One end of a sweeper's roller brush must come away so that the roller can be drawn out sideways. This part carries the bearing at that end. Coordinates (y,z) are from the roller's axis, y toward the tail, with the carriage raised.

- Carriage arm behind it: M4 threads at (−38,52) and (42,70).
- Bearing housing on its outer face: 48 mm across, three M4 threads on a 38 mm circle, one straight up. A 16 mm shaft passes through.
- Rubber skirt outside: M4 screws at (−40,16) and (43,−22).
- It leaves through a frame opening from y −65 to +60. Just outside, the tyre reaches forward to +52, and the edge of the body's side cover to +33 at the height of the plate's top.
- In work, with new tufts, the carriage tips 12° nose-down, with the axis 46 mm above the floor. Keep 15 mm of floor clearance.
- It meets sills and litter first, and must lift the 10 kg carriage over them.
- 2,000 a year.

Two screws free this plate, and the bearing and skirt come away with it. It is 4 mm S235, laser cut, tapped and powder coated.

The front edge stands at y −55 and the rear edge at +54, which leaves at least 6 mm to the frame's opening. Drawn straight on, the rear edge would strike the tyre by 2 mm and the side cover by some 20, so once past the frame the plate is moved 25 mm forward, and then comes out. From the front, the lower edge slopes back at 43° and turns into the underside through a 25 mm radius. It works as a ski: a sill pushes the carriage up and doesn't catch it.

The underside itself slopes 10.5° when raised, so with the carriage tipped 12° it lies almost level, about 26 mm below the axis. That keeps some 20 mm above the floor, and still leaves steel under the whole 48 mm housing.

A 24 mm hole clears the shaft by 4 mm all round. The housing's screws enter from the inner face through 4.5 mm holes, and the skirt's screws bite in M4 threads.

The part in CadQuery (millimetres):

```python
"""Idler plate, seen from outside. x runs toward the tail from the wheel axle, y up from the floor; the roller's axis is at ROLLER, and z = 0 is the inner face."""

import cadquery as cq

ROLLER = (-152, 92)
ARM_T = 4
HOUSING_PCD = 38
SHROUD_FRONT = -205
IDLER_SCREWS, SKIRT_SCREWS = [(-190, 144), (-110, 162)], [(-192, 108), (-109, 70)]


def runner():
    """The plate's front and lower edge, a ski that lifts the carriage over what it meets."""
    return [(SHROUD_FRONT - 2, 153, 8), (SHROUD_FRONT - 2, 104, 12), (-168, 68, 25)]


corners = [*runner(), (-98, 55, 8), (-98, 176, 8)]

plate = cq.Workplane("XY").polyline([(x, y) for x, y, r in corners]).close().extrude(ARM_T)
for x, y, r in corners:
    plate = plate.edges(cq.selectors.NearestToPointSelector((x, y, ARM_T / 2))).fillet(r)

plate = (
    plate.faces(">Z")
    .workplane(origin=(0, 0, 0))
    .pushPoints(SKIRT_SCREWS)
    .hole(4)
    .pushPoints(IDLER_SCREWS)
    .hole(4.5)
    .center(*ROLLER)
    .hole(24)
    .polarArray(HOUSING_PCD / 2, 90, 360, 3)
    .hole(4.5)
)

result = plate
```
